Lid for an open-topped ABS air duct in a cleaning robot, 60,000 a year.
- Datum: robot's centre on the floor; x left, y aft, z up.
- The duct's rim is flat at z 65, with walls 1.6 mm thick. Its outside runs through (81.8, −12), (98.2, −12), (98.2, 50.4), (150.2, 50.4), then on a 158.4 mm radius about the datum to (138.1, 77.6), and on through (110, 77.6), (99, 72.4), (92, 72.4), (71, 48), (71, 8.8) and (81.8, 8.8). The duct is open at the curved end. Inside, its corners are rounded to 0.8 mm, but the two square ones that jut into the duct, at (96.6, 52) and (83.4, 10.4), are sharp.
- The joint must be airtight and permanent; there is slight pressure inside.
- One sensor lead, 1.4 mm thick, passes overhead at x 91, y 6, z 74, running fore and aft. It must not wander sideways on to the moving wheel arm.
- The robot's roof closes the space at z 75.6.

The joint is permanent and the duct is ABS, so the lid is ABS too and gets welded on. It is a flat moulding, 1.8 mm thick, that follows the rim's outside.

A lid that slips sideways would weld badly. A tongue 1 mm wide and 1 mm deep therefore runs along the inside of the duct's walls with 0.1 mm of play. It stops at x 130, short of the curved mouth. Its corners are rounded to 0.8 mm, except where the duct's wall juts in sharply, at (96.6, 52) and (83.4, 10.4). There the tongue is square, because rounded corners would bite about 0.2 mm into the wall and the lid wouldn't go in. The hollow inside the tongue runs through from the duct's front end to its mouth. If it were made in two parts that stop 0.4 mm short of each other, at y 6.1 and 6.5, a rib would be left across the duct that serves nothing and is too thin to mould well.

The lead needs a guide just here, so the lid carries it and no separate clip is needed. Two teeth, 1.4 by 1.6 mm at the root, stand at x 88.8 and 93.7. They leave about 3.5 mm between them, so the lead drops in from above without threading. They end at z 75.2, only 0.4 mm under the roof. The 1.4 mm lead can't slip out over them once the roof is on. The teeth are slender, 8.4 mm high, and could break if the open robot is handled roughly.

CAD program (CadQuery, mm):

```python
"""Exhaust lid."""

import cadquery as cq

WALL = 2.2  # of the large mouldings
DRAFT = 0.6
THIN_COVE = 0.8
BODY_R = 161.5
ROOF_Z = 75.6  # underside of the top shell
VENT_Y = (52, 76)
WELL_X = (100.5, 122.5, 138)
SHROUD_WALL = 1.8
FAN = (52, -23)
FAN_R = 30
NOZZLE_X = 28
EXHAUST_Z = (47, 65)
EXHAUST_WALL = 1.6
SEAL_T = 3
SEAL_SQUEEZE = 1
COMB_Y, COMB_Z, COMB_X = 6, (64.5, 68), (93.7, 88.8, 83.7, 78.2, 69, 63.5)  # only the first two of these teeth stand on this lid; the lead lies between them, shut in by the top shell

NOZZLE_Y = FAN[1] + FAN_R - 8
EXHAUST_X = FAN[0] + NOZZLE_X + SEAL_T - SEAL_SQUEEZE - 0.25


def exhaust_plan(inset=0.0):
    """Up from the fan's nozzle, aft over the roller, then out behind the wheel to the louvres."""
    x, y, slant = WELL_X[0] - SHROUD_WALL - 0.5 - inset, NOZZLE_Y + 9.8 + inset, 0.4 * inset
    return [
        (EXHAUST_X + inset, NOZZLE_Y - 11 + inset),
        (x, NOZZLE_Y - 11 + inset),
        (x, VENT_Y[0] - 1.6 + inset),
        (170, VENT_Y[0] - 1.6 + inset),
        (170, VENT_Y[1] + 1.6 - inset),
        (110 + slant / 2, VENT_Y[1] + 1.6 - inset),
        (99 + slant / 2, 72.4 - inset),
        (92 + slant, 72.4 - inset),
        (71 + inset, 48 - slant),
        (71 + inset, y),
        (EXHAUST_X + inset, y),
    ]


top = EXHAUST_Z[1]
tongue = EXHAUST_WALL + 0.1  # inset of the tongue's outer face
jutting = [(WELL_X[0] - SHROUD_WALL - 0.5 - tongue, VENT_Y[0] - 1.6 + tongue), (EXHAUST_X + tongue, NOZZLE_Y + 9.8 + tongue)]  # here the duct's wall has sharp corners, and the tongue stays square


def is_eased(edge):
    """Whether this upright edge of the tongue is rounded."""
    c = edge.Center()
    return c.x < 130 and all(abs(c.x - x) + abs(c.y - y) > 0.01 for x, y in jutting)


base = cq.Workplane("XY", origin=(0, 0, top))

plate = (
    base.polyline(exhaust_plan()).close().extrude(1.8)
    .intersect(base.circle(BODY_R - WALL - 0.9).extrude(1.8))
)

# locates it for welding
rim = (
    base.polyline(exhaust_plan(tongue)).close().extrude(-1)
    .edges("|Z").filter(is_eased).fillet(THIN_COVE)
    .cut(base.polyline(exhaust_plan(EXHAUST_WALL + 1.1)).close().extrude(-1))
    .intersect(base.center(65, 0).rect(130, 200).extrude(-1))
)

lid = plate.union(rim)
for x in COMB_X[:2]:
    tooth_z = COMB_Z[0] + 1.5
    tooth = (
        cq.Workplane("XY", origin=(x, COMB_Y, tooth_z))
        .rect(1.4, 1.6)
        .extrude(ROOF_Z - 0.4 - tooth_z, taper=DRAFT)
    )
    lid = lid.union(tooth)

result = lid
```
